This is the magnet pot of a spring-applied motor brake. Its coil pulls an armature off a friction disc. Datum: shaft axis and the pot's mounting face; angles run anticlockwise from +x, seen from the armature.

- Motor housing: centring collar 75.93 mm across, 17 high; four M6 screws from behind at radius 68.5, at 45° and every 90°. Bore round the pot 158 mm.
- Coil: 95.4 to 121.6 mm across, 19.5 high, 650 turns, 0.9 A when hot on low supply. It must then beat 1,100 N across a 0.5 mm gap. Its leads leave rearward at radius 54, 140°.
- Six springs, 10 mm across, 22.2 long when fitted, push the armature.
- Three M5 screws from behind, at radius 68.5 and 0°, 120° and 240°, hold the fixed plate; their heads must be sunk.
- A cable duct 48 mm wide passes at 180°, outside x = −64.7.
- At most 30 mm long. 3,000 a year.

The pot must carry flux round the coil, so it is mild steel S235, turned as a ring with the coil's groove; pockets and notch are milled. It is 152 mm across, 27 long, and its 76 mm bore fits the collar.

The groove is 95 to 122 mm across and 20 deep. It leaves an inner pole of about 2,430 mm² and an outer one of about 5,100 after chamfers and cut-outs. With 585 ampere-turns across two 0.5 mm gaps these pull about 1,400 N before the iron's share, against 1,100 N. The 7 mm floor then carries about 1.2 T, which mild steel allows.

Spring pockets, 10.5 mm across and 22 deep, sit in the outer pole at 30° and every 60°, between the screws. The springs stand 0.2 mm proud, which is the brake's gap. The M5 heads are counterbored 6 mm. A notch 54 mm wide, cut to x = −63.5, clears the duct.

The part in FreeCAD (millimetres):

```python
"""Brake body. Its back lies at z = 0."""

import math
import FreeCAD as App
import Part
from FreeCAD import Vector

LEAD_IN = 0.5
CLEAR = {3: 3.4, 4: 4.5, 5: 5.5, 6: 6.6, 8: 9, 10: 11}  # holes that screws pass through
PITCH = {3: 0.5, 4: 0.7, 5: 0.8, 6: 1, 8: 1.25, 10: 1.5, 12: 1.75}
BRAKE_PILOT_D = 76
BRAKE_LEAD_R = 54
BRAKE_LEAD_ANGLE = 140
BRAKE_D = 152
BRAKE_BODY_T = 27
COIL_GROOVE = (95, 122)
COIL_DEPTH = 20
BRAKE_LEAD_HOLE = 5
BRAKE_SCREW_R = 68.5
BRAKE_SCREWS = (45, 135, 225, 315)
BRAKE_TAP = 13
COUNTERBORE = (10, 6)
BYPASS_X, BYPASS_W, BYPASS_R = -63.5, 54, 6  # where the brake passes the cable duct
SPRINGS = 6
SPRING_ANGLE = 30
SPRING_POCKET = 10.5
SPRING_DEPTH = 22


def tan(degrees):
    return math.tan(math.radians(degrees))


def polar(r, degrees, z=0):
    return Vector(r * math.cos(math.radians(degrees)), r * math.sin(math.radians(degrees)), z)


def half_section(*points):
    """The (radius, z) outline of a turned shape."""
    corners = [Vector(r, 0, z) for r, z in points]
    return Part.Face(Part.makePolygon(corners + corners[:1]))


def turned(section):
    return section.revolve(Vector(0, 0, 0), Vector(0, 0, 1), 360)


def ring_section(bore, outside, z0, z1, edge=0.0):
    """Half section of a ring, with its four edges chamfered."""
    a, b = bore / 2, outside / 2
    if not edge:
        return half_section((a, z0), (b, z0), (b, z1), (a, z1))
    return half_section((a + edge, z0), (b - edge, z0), (b, z0 + edge), (b, z1 - edge), (b - edge, z1), (a + edge, z1), (a, z1 - edge), (a, z0 + edge))


def drilled_depth(thread, depth):
    return depth + 3 * PITCH[thread]


def tapped_hole(thread, depth):
    """A blind thread that runs up from z = 0, with the tap drill's hole and point above it."""
    core, deep = round(thread - PITCH[thread] + 0.01, 1) / 2, drilled_depth(thread, depth)
    return turned(half_section((0, 0), (thread / 2, 0), (thread / 2, depth), (core, depth), (core, deep), (0, deep + core / tan(70))))


def bypass():
    """The notch that lets the cable duct by."""
    notch = Part.makeBox(BYPASS_W, BYPASS_W, BRAKE_BODY_T, Vector(BYPASS_X - BYPASS_W, -BYPASS_W / 2, 0))
    return notch.makeFillet(BYPASS_R, [e for e in notch.Edges if e.BoundBox.ZLength > BRAKE_BODY_T / 2])


body = turned(ring_section(BRAKE_PILOT_D, BRAKE_D, 0, BRAKE_BODY_T, LEAD_IN))
body = body.cut(turned(ring_section(*COIL_GROOVE, BRAKE_BODY_T - COIL_DEPTH, BRAKE_BODY_T)))
body = body.cut(bypass())
for k in range(SPRINGS):
    place = polar(BRAKE_SCREW_R, SPRING_ANGLE + 360 / SPRINGS * k, BRAKE_BODY_T - SPRING_DEPTH)
    body = body.cut(Part.makeCylinder(SPRING_POCKET / 2, SPRING_DEPTH, place))
for k in range(3):
    place = polar(BRAKE_SCREW_R, 120 * k)
    body = body.cut(Part.makeCylinder(CLEAR[5] / 2, BRAKE_BODY_T, place))
    body = body.cut(Part.makeCylinder(COUNTERBORE[0] / 2, COUNTERBORE[1], place))
for a in BRAKE_SCREWS:
    body = body.cut(tapped_hole(6, BRAKE_TAP).translated(polar(BRAKE_SCREW_R, a)))
body = body.cut(Part.makeCylinder(BRAKE_LEAD_HOLE / 2, BRAKE_BODY_T, polar(BRAKE_LEAD_R, BRAKE_LEAD_ANGLE)))

result = body.removeSplitter()
Part.show(result)
```
